A clothes clip has two plastic levers that rock on a common axis, our datum. We need the spring that shuts the jaws, holds the levers together and serves as the eye by which the clip hangs.

With the jaws shut, each lever's back passes 10 mm from the axis and leans 14°, with the handles apart at the top. Below the axis, each back has a blind seat 1.8 mm deep. The seat floors lie 13.2 mm below the axis and 5.2 mm either side of the middle, and will be cut square to your ends. Above it, each back has a slot 2.2 mm wide, from 5.8 to 21.2 mm along the back.

Opening the clip moves the seats from 10.3 to 18 mm apart. We want 6 to 8 N on them closed and no more than 20 N open. The clip is used wet, and rust must not mark clothes. Quantity: 3,000,000 a year.

A split ring does all three jobs with one bend of wire. At a mean radius of 16.5 mm its centre falls 2.5 mm above the axis, and it crosses the backs about 15 mm along them, inside the slots. The gap is 36.5° of arc.

The force may only about triple while the seats move 7.7 mm, so the ring must be soft and well preloaded. Wire of 1.6 mm gives EI/(3πR³), about 1.6 N/mm. Coiled 4 mm tighter than it sits, it presses with 6 to 7 N closed and about 19 N open. Wire of 2 mm would also pass the slots, but at 3.8 N/mm it would go from 7 N closed to some 36 N open.

Wide open, the stress is 19 × 32/0.40, about 1,500 MPa. That calls for hard-drawn spring wire, EN 10270-1 SH, with at least 2,060 MPa. The rings are coiled, cut square, stress-relieved at about 250 °C and tumbled, then zinc plated, so the cut ends are covered too, and baked. Without the stress relief, the tension that coiling leaves inside the bend would add to that of opening, and the ring would lose preload.

CAD program (OpenSCAD, mm):

```openscad
/*
Ring, drawn as fitted: its gap is 4 mm wider than as coiled.

Lies in the XY plane, with its gap toward -Y (down); origin at the ring's centre, 2.5 mm above the levers' axis.
*/

$fn = 96;

PIVOT_H = 10;
LEAN = 14;  // of each half, with the jaws shut
SEAT_DEPTH = 1.8;
WIRE = 1.6;
RING_R = 16.5;
RING_UP = 2.5;
RING_OVER_SEAT = PIVOT_H + RING_UP * sin(LEAN) - SEAT_DEPTH;
END_TILT = asin(RING_OVER_SEAT / RING_R);  // of the ring's end in its seat
RING_GAP = 2 * (END_TILT - LEAN);

module ring() {
    rotate([0, 0, RING_GAP / 2 - 90])
        rotate_extrude(angle = 360 - RING_GAP)
            translate([RING_R, 0])
                circle(d = WIRE);
}

ring();
```
